Design the blade that a robot slides under cut cake. It hangs from a bracket on the tool flange. Sizes are in mm from the flange's axis and face; x is the way the blade slides.

- Slabs: up to 170 square and 60 high. The load is up to 55 N.
- The bracket and its screws reach 10 below the flange, above the slab.
- Fixing face: upright, at x −83, facing forward. Its four holes for M4 lie at (−20, 26), (20, 26), (−20, 56) and (58, 56), across and down.
- Above that face the bracket bends forward: its plate's underside is 5 down, with an inside radius of 6.5, over ±32 across.
- The blade must come off for washing. Nothing on its food side may trap cream.
- Food contact, detergent, daily washing.
- 400 a year.

Food contact and washing call for stainless 304. One 3 mm sheet, laser-cut and bent once, gives both blade and upright wall without a seam. The inside bend radius is 3 mm, so it wipes clean, and the whole piece is polished.

The blade is 194 mm square and its underside hangs 80 mm below the flange. That leaves 80 − 3 − 10 = 67 mm for a 60 mm slab. The front edge is ground at 15° to a 0.5 mm land, thin enough to slip under cake without being a knife.

With 55 N at the blade's middle, 113 mm from the wall, the 144 mm wide bend sees 55 × 113 / (144 × 3² / 6) = 29 MPa.

The wall has four 4 mm holes for clinched studs, whose heads lie flush on the food side. It is 68 mm high under the bracket, just below the bracket's inside bend, which ends 68.5 mm above the blade's underside. Beside the bracket it rises to 75 mm.

CAD program (build123d, mm):

```python
"""Spatula. Origin: under the middle of the wall's back face; from the flange's axis and face that is x -83, 31 across and 80 down. Z is up."""

import math
from build123d import *

PX = (1, 0, 0)
NX = (-1, 0, 0)
PY = (0, 1, 0)
CUT = Mode.SUBTRACT


def polar(radius, angle, centre=(0, 0)):
    return (centre[0] + radius * math.cos(math.radians(angle)), centre[1] + radius * math.sin(math.radians(angle)))


def box_of(u0, u1, v0, v1, r=0):
    """The corner circles (u, v, radius) of a rounded rectangle."""
    return [(u1 - r, v1 - r, r), (u0 + r, v1 - r, r), (u0 + r, v0 + r, r), (u1 - r, v0 + r, r)]


def on_x(spots, x):
    return [(x, y, z) for y, z in spots]


SHEET = 3
BEND = 3
BLADE, BLADE_BEVEL, BLADE_LAND, BLADE_DROP, BLADE_SIDE = 194, 15, 0.5, 80, 31
WALL_HALF = 72
WALL_GAP = 16
WALL_TOP, WALL_NOTCH = 75, (2, 68)  # the notch lies under the bracket's bend
WALL_EDGE = [(WALL_HALF, 27), (39, 59), (39, WALL_TOP), (WALL_NOTCH[0], WALL_TOP), WALL_NOTCH, (-WALL_HALF, WALL_NOTCH[1])]  # across and up
BRACKET_STUDS = [(-20, -26), (20, -26), (-20, -56), (58, -56)]


def frame(origin, z, x=None):
    return Location(Plane(origin=origin, z_dir=z, x_dir=x or (PY if abs(z[0]) > 0.9 else PX)))


def runs(circles, grow=0):
    """The straight runs of a line wrapped anticlockwise round circles (u, v, radius); a negative radius is a hollow."""
    out = []
    for (u0, v0, r0), (u1, v1, r1) in zip(circles, circles[1:] + circles[:1]):
        r0, r1 = (r + grow if r else 0 for r in (r0, r1))
        angle = math.degrees(math.atan2(v1 - v0, u1 - u0) - math.acos((r0 - r1) / math.hypot(u1 - u0, v1 - v0)))
        out.append((polar(r0, angle, (u0, v0)), polar(r1, angle, (u1, v1)), angle, (u1, v1, r1)))
    return out


def outline(circles, grow=0):
    """The face inside that line."""
    with BuildSketch() as sketch:
        if len(circles) == 1:
            with Locations(circles[0][:2]):
                Circle(circles[0][2] + grow)
        else:
            path = runs(circles, grow)
            with BuildLine():
                for (start, end, angle, (u, v, r)), (onward, _, turned_to, _) in zip(path, path[1:] + path[:1]):
                    Line(start, end)
                    if r:
                        sweep = (turned_to - angle) % 360 - (360 if r < 0 else 0)
                        ThreePointArc(end, polar(r, angle + sweep / 2, (u, v)), onward)
            make_face()
    return sketch.face()


def slab(circles, y0, y1, grow=0, taper=0, edge=0):
    """An outline in X and Z, drawn out from y0 to y1, its far edge rounded."""
    with BuildPart() as part:
        extrude(Plane.XZ * outline(circles, grow), abs(y1 - y0), taper=taper)
        if edge:
            fillet(part.faces().sort_by(Axis.Y)[0].edges(), edge)
        if y1 > y0:
            mirror(about=Plane.XZ, mode=Mode.REPLACE)
    return part.solid().translate((0, y0, 0))


def upright(circles, z0, z1, grow=0):
    return Solid.extrude(Plane.XY.offset(z0) * outline(circles, grow), (0, 0, z1 - z0))


def lengthwise(circles, x0, x1, grow=0):
    return Solid.extrude(Plane.YZ.offset(x0) * outline(circles, grow), (x1 - x0, 0, 0))


def turned(profile, at=Location()):
    """A profile of (radius, height) revolved about the Z of a frame."""
    with BuildPart() as part:
        with BuildSketch(Plane.XZ):
            with BuildLine():
                Polyline(*profile, close=True)
            make_face()
        revolve(axis=Axis.Z)
    return part.solid().moved(at)


def filled(profile):
    return [(0, profile[0][1]), *profile, (0, profile[-1][1])]


def sink(points, way, profile):
    """Cuts a revolved profile in at each point; way points out of the metal."""
    tool = turned(filled(profile))
    add([tool.moved(frame(point, way)) for point in points], mode=CUT)


def drill(points, way, d, depth, above=1):
    sink(points, way, [(d / 2, above), (d / 2, -depth)])


def bent_strip(corner, leg_x, leg_z, y0, y1, thick, radius):
    """An angle of sheet across Y; corner is its outer corner, the legs are signed lengths."""
    (x, z), sx, sz = corner, math.copysign(thick, leg_x), math.copysign(thick, leg_z)
    with BuildPart() as strip:
        with BuildSketch(Plane.XZ.offset(-y1)) as sketch:
            with BuildLine():
                Polyline((x, z), (x + leg_x, z), (x + leg_x, z + sz), (x + sx, z + sz), (x + sx, z + leg_z), (x, z + leg_z), close=True)
            make_face()
            fillet(sketch.vertices().sort_by_distance((x + sx, z + sz, 0))[0], radius)
            fillet(sketch.vertices().sort_by_distance((x, z, 0))[0], radius + thick)
        extrude(amount=y1 - y0)
    return strip.part


def wall_outline():
    """The raised wall across Y, from the blade's underside."""
    return [(WALL_HALF, -1), *WALL_EDGE, (-WALL_HALF, -1)]


def blade_outline():
    return box_of(WALL_GAP, WALL_GAP + BLADE, -BLADE / 2, BLADE / 2, 2)


def stud_holes():
    return on_x([(y - BLADE_SIDE, z + BLADE_DROP) for y, z in BRACKET_STUDS], 0)


front = WALL_GAP + BLADE
with BuildPart() as spatula:
    add(bent_strip((0, 0), WALL_GAP + 1, WALL_TOP + 1, -WALL_HALF - 1, WALL_HALF + 1, SHEET, BEND))
    add(lengthwise([(y, z, 0) for y, z in wall_outline()], -1, front), mode=Mode.INTERSECT)
    add(upright(blade_outline(), 0, SHEET))
    land, run = BLADE_LAND, SHEET / math.tan(math.radians(BLADE_BEVEL))
    add(slab([(front + 1, land - SHEET / run, 0), (front + 1, SHEET + land, 0), (front - run, SHEET + land, 0)], -BLADE, BLADE), mode=CUT)
    drill(stud_holes(), NX, 4, SHEET + 1)

result = spatula.part
```
